- Closes the y-negative side of a gearbox in an indoor robot. The same piece is fitted left and right.
- Datum: output axis on the parting plane, x forward, z up.
- Output: 2 mm shaft, 250 rpm; gear or collar thrust at y -1.45; up to 38 N on the bearing in a knock; hull saddle 4.45 wide at y -7.3.
- Two 1.5 mm pins end at y -3.5: (14.5, 10.7) and (5.9, 7.7). Their gears end at y -0.75 and -0.85.
- Gears: 12.4 and 15.2 mm across on those pins, 16.2 on the output. The motor's pinion, 5.3 across, runs from x 18.6 to 23.6 and so reaches y -2.65.
- Motor: axis along x at z 10.7, face at x 27.6; can 25 x 20.1 high x 15.1 wide; end bosses 6.1 and 10 mm. Terminals at x 49.6, 5 mm above and below the axis, reach y -9.7.
- Mating half: pegs 3.6 mm, 0.9 high, at (23.4, 18.5), (-6, 10.2), (23.4, 2.2); screws 2.2 x 6.5, head 4.2.
- Hull screw boss: (8, 3.7), y -7.8. Hull wall at y -10.68 there.
- Yearly need: 100,000.

Little of the gear train lies on this side, so the shell is only 4.4 mm deep over the gears; the motor's half-width makes it deeper further forward. It is moulded in ABS with 1.1 mm walls.

The bearing still has to carry 38 N, so its boss runs both ways from the wall, from y -1.6 to -9.8. That gives 8.2 mm of length and 38 / (2 x 8.2) = 2.3 MPa on average. Its inner end also takes the output gear's thrust, with 0.15 mm of play.

The pins drop into short blind sockets with a lead-in, because this half is put on last and has to find both of them. Sockets of 3.8 mm take the other half's pegs. Screw heads sink into 4.6 mm wells and leave 1.5 mm of plastic between well and socket.

A window in the motor's sleeve lets the terminals through, so leads can be soldered on after closing. The ear for the hull screw ends just short of the wall.

The model, in CadQuery:

```python
"""Shallow case shell. y = 0 is the parting plane; the output axis, the brief's datum, lies at x -66, z 29.3."""

import math
import cadquery as cq

DRAFT = 1  # walls
RIB_DRAFT = 0.6  # ribs, posts and long bores
RUN_PLAY = 0.2  # on the diameter, between the other half's pegs and their sockets
CLEAR_D = 2.4
PAN_ROOM_D = 4.6
DRIVE_Z = 29.3
SPROCKET = (-66, DRIVE_Z)
MOTOR_D = 20.1
MOTOR_FLATS = 15.1
MOTOR_L = 25
MOTOR_BOSS_D = 6.1
END_BOSS_D, END_BOSS_H = 10, 2.3  # on the brush end
SHAFT_D = 2
MOTOR_X, MOTOR_Z = -38.4, 40
MODULE = 0.5
WHEEL_ADDENDUM = 0.6
CLOSER = 0.05  # off each centre distance, since the load parts the gears by the play on their pins
PINION_TEETH = 8
PINION_SHIFT = 0.4
MIDDLE_TEETH = 28
OUTPUT_TEETH = 30
CROWN_R = 6.2
GEAR_HUB_D = 3.8
GEAR_PLAY = 0.15
PIN_D, PIN_PLAY = 1.5, 0.15
COLLAR_T = 0.6
OUTPUT_GEAR_L = 7.6
CASE_WALL, CASE_DEEP, CASE_SHALLOW, GEAR_ROOM, MOTOR_ROOM = 1.1, 8.5, -4.4, 0.3, 0.15
PIN_SEAT, PIN_FLOOR, SEAT_PLAY = -1, 0.9, 0.1
THRUST_H = 0.5  # collars that keep the gears' gate marks off the wall
BEARING_D, BEARING_END, BEARING_FLARE = 4.2, -9.8, 1.3
CASE_LUGS = [(-42.6, 47.8), (-72, 39.5), (-42.6, 31.5)]
LUG_HEAD_D, LUG_BOSS_D, SPIGOT_D, SPIGOT_H, LUG_SEAT = 6.4, 4.2, 3.6, 1, -2.5
EAR, EAR_W, EAR_T, EAR_Z, EAR_HOLE_D = (-58, -7.8), 7, 2.2, 33, 2.6
CASE_ROUND, SHOULDER_ROUND, BELL_HOLE_D = 0.6, 3, 3
VALLEY_R = 1  # between the humps
SLIT_W, TERMINAL_WINDOW = 0.6, (5.5, 13.6)
CROWN = (-51.5, MOTOR_Z)


def lean(height, draft=DRAFT):
    return abs(height) * math.tan(math.radians(draft))


def polar(centre, radius, angle):
    return centre[0] + radius * math.cos(math.radians(angle)), centre[1] + radius * math.sin(math.radians(angle))


def bearing(a, b):
    return math.degrees(math.atan2(b[1] - a[1], b[0] - a[0]))


def apex(p, a, q, b):
    """The point at a from p and b from q, to the left of the way from p to q."""
    c = math.dist(p, q)
    return polar(p, a, bearing(p, q) + math.degrees(math.acos((a * a + c * c - b * b) / (2 * a * c))))


def centre_distance(teeth):
    return MODULE * ((teeth + PINION_TEETH) / 2 + PINION_SHIFT) - CLOSER


# The middle gear lies above the line from the output gear to the crown gear
MIDDLE = apex(SPROCKET, centre_distance(OUTPUT_TEETH), CROWN, centre_distance(MIDDLE_TEETH))


def pegs(spots, d, root, end, draft=RIB_DRAFT):
    """Round posts or holes along y (spots in the side view): d across at the end, wider toward the root."""
    long, way = abs(end - root), cq.Vector(0, math.copysign(1, end - root), 0)
    solids = []
    for x, z in spots:
        foot = cq.Vector(x, root, z)
        if draft:
            solids.append(cq.Solid.makeCone(d / 2 + lean(long, draft), d / 2, long, foot, way))
        else:
            solids.append(cq.Solid.makeCylinder(d / 2, long, foot, way))
    return cq.Workplane("XY").newObject(solids)


CASE_INSIDE = CASE_SHALLOW + CASE_WALL, CASE_DEEP - CASE_WALL
THRUST_FACE = CASE_INSIDE[1] - THRUST_H
OUTPUT_SEAT = THRUST_FACE - OUTPUT_GEAR_L - COLLAR_T - 2 * GEAR_PLAY


def tip_radius(teeth):
    return MODULE * teeth / 2 + WHEEL_ADDENDUM


SLEEVE_X = MOTOR_X - MOTOR_ROOM, MOTOR_X + MOTOR_L + MOTOR_ROOM
BELL_X = SLEEVE_X[1] + END_BOSS_H


def case_body(wall):
    """Half of the room for gears and motor, grown by wall: a round hump for each gear, a sleeve for the motor and a bell that seats its end boss."""
    crown = CROWN_R + GEAR_ROOM + wall
    middle = tip_radius(MIDDLE_TEETH) + GEAR_ROOM + wall
    output = tip_radius(OUTPUT_TEETH) + GEAR_ROOM + wall
    belly = bearing(SPROCKET, CROWN) - math.degrees(math.acos((output - crown) / math.dist(SPROCKET, CROWN)))
    front = SLEEVE_X[0] - CASE_WALL + wall * 0.75
    # Centres of the rounds in the valleys
    top = apex(MIDDLE, middle + VALLEY_R, CROWN, crown + VALLEY_R)
    rear = apex(SPROCKET, output + VALLEY_R, MIDDLE, middle + VALLEY_R)
    half = (belly + 90) / 2
    below = polar(CROWN, (crown + VALLEY_R) / math.cos(math.radians(half)), belly - half)
    body = (
        cq.Workplane("XZ")
        .moveTo(front, CROWN[1] + crown)
        .lineTo(CROWN[0], CROWN[1] + crown)
        .tangentArcPoint(polar(top, VALLEY_R, bearing(top, CROWN)), relative=False)
        .tangentArcPoint(polar(top, VALLEY_R, bearing(top, MIDDLE)), relative=False)
        .tangentArcPoint(polar(rear, VALLEY_R, bearing(rear, MIDDLE)), relative=False)
        .tangentArcPoint(polar(rear, VALLEY_R, bearing(rear, SPROCKET)), relative=False)
        .tangentArcPoint(polar(SPROCKET, output, belly), relative=False)
        .lineTo(*polar(below, -VALLEY_R, belly))
        .tangentArcPoint((below[0], below[1] + VALLEY_R), relative=False)
        .lineTo(front, CROWN[1] - crown)
        .close()
        .extrude(wall - CASE_INSIDE[0], taper=DRAFT)
        .faces("<Y")
        .edges()
        .fillet(CASE_ROUND)
    )
    flat = MOTOR_FLATS / 2 + MOTOR_ROOM + wall
    for d, x0, x1 in (
        (MOTOR_D + 2 * MOTOR_ROOM, SLEEVE_X[0] - wall, SLEEVE_X[1] + wall),
        (END_BOSS_D + SEAT_PLAY, MOTOR_X + MOTOR_L / 2, BELL_X + wall),
    ):
        plan = [(x0 - lean(flat, RIB_DRAFT), 0), (x1 + lean(flat, RIB_DRAFT), 0), (x1, -flat), (x0, -flat)]
        room = (
            cq.Workplane("YZ", origin=(x0 - 0.5, 0, MOTOR_Z))
            .circle(d / 2 + wall)
            .extrude(x1 - x0 + 1)
            .intersect(cq.Workplane("XY", origin=(0, 0, MOTOR_Z)).polyline(plan).close().extrude(MOTOR_D, both=True))
        )
        if wall and d > MOTOR_FLATS:  # the shoulders are rounded outside
            room = room.edges("|X and <Y").fillet(SHOULDER_ROUND)
        ends = room.faces(">X" if wall else "<X or >X")
        room = ends.edges().filter(lambda e: e.Center().y < -0.01).fillet(CASE_ROUND)
        body = body.union(room)
    return body


outside, inside = CASE_SHALLOW, CASE_INSIDE[0]
pins = [CROWN, MIDDLE]
pin_floor = CASE_SHALLOW + PIN_FLOOR

shell = (
    case_body(CASE_WALL)
    .union(pegs([polar(CASE_LUGS[1], 2.4, -30)], LUG_BOSS_D - 0.6, 0, outside + 1.2, DRAFT))  # ties the rear lug to the humps
    .cut(case_body(0))
)

# Output bearing
shell = (
    shell.union(pegs([SPROCKET], BEARING_D, inside, BEARING_END, DRAFT))
    .union(pegs([SPROCKET], BEARING_D, outside, outside - BEARING_FLARE, 50))
    .union(pegs([SPROCKET], BEARING_D, inside, OUTPUT_SEAT, DRAFT))  # takes the output gear's end thrust
    .cut(pegs([SPROCKET], SHAFT_D + PIN_PLAY, OUTPUT_SEAT, BEARING_END))
    .cut(pegs([SPROCKET], SHAFT_D + PIN_PLAY, OUTPUT_SEAT, OUTPUT_SEAT - 0.3, 30))
)

# Seats for the gears' pins
shell = (
    shell.union(pegs(pins, GEAR_HUB_D, inside, PIN_SEAT, DRAFT))
    .cut(pegs(pins, PIN_D, PIN_SEAT, pin_floor, 0))
    .cut(pegs(pins, PIN_D - 0.1, PIN_SEAT, PIN_SEAT - 0.4, 40))
)

# Screw lugs
shell = (
    shell.union(pegs(CASE_LUGS, LUG_HEAD_D, 0, outside, DRAFT))
    .cut(pegs(CASE_LUGS, PAN_ROOM_D, outside, LUG_SEAT, DRAFT))
    .cut(pegs(CASE_LUGS, SPIGOT_D + RUN_PLAY, 0, -SPIGOT_H, 3))
    .cut(pegs(CASE_LUGS, CLEAR_D, 0, outside, 0))
)

# Mounting ear
ear_x, ear_y = EAR
root, end = outside + 0.8, ear_y - 2.8
half_root = EAR_W / 2 + lean(end - root)
ear = (
    cq.Workplane("XY", origin=(0, 0, EAR_Z))
    .polyline([(ear_x + half_root, root), (ear_x + EAR_W / 2, end), (ear_x - EAR_W / 2, end), (ear_x - half_root, root)])
    .close()
    .moveTo(ear_x, ear_y)
    .circle(EAR_HOLE_D / 2)
    .extrude(EAR_T)
)
shell = shell.union(ear)

# Seat for the motor's front boss, a way for its shaft's tail, and the slit along the top that shows the can
for x, d in ((SLEEVE_X[0], MOTOR_BOSS_D + SEAT_PLAY), (BELL_X, BELL_HOLE_D)):
    shell = shell.cut(cq.Workplane("YZ", origin=(x, 0, MOTOR_Z)).circle(d / 2).extrude(2 * CASE_WALL, both=True))
slit = cq.Workplane("XY", origin=(SLEEVE_X[0] + 1, -SLIT_W / 2, MOTOR_Z)).box(
    BELL_X + 2 - (SLEEVE_X[0] + 1), SLIT_W, MOTOR_D, centered=False
)
window = cq.Workplane(
    "XY", origin=(SLEEVE_X[1] - TERMINAL_WINDOW[0], -MOTOR_FLATS, MOTOR_Z - TERMINAL_WINDOW[1] / 2)
).box(TERMINAL_WINDOW[0] - 0.2, MOTOR_FLATS / 2 + 0.5, TERMINAL_WINDOW[1], centered=False)

result = shell.cut(slit).cut(window)
```
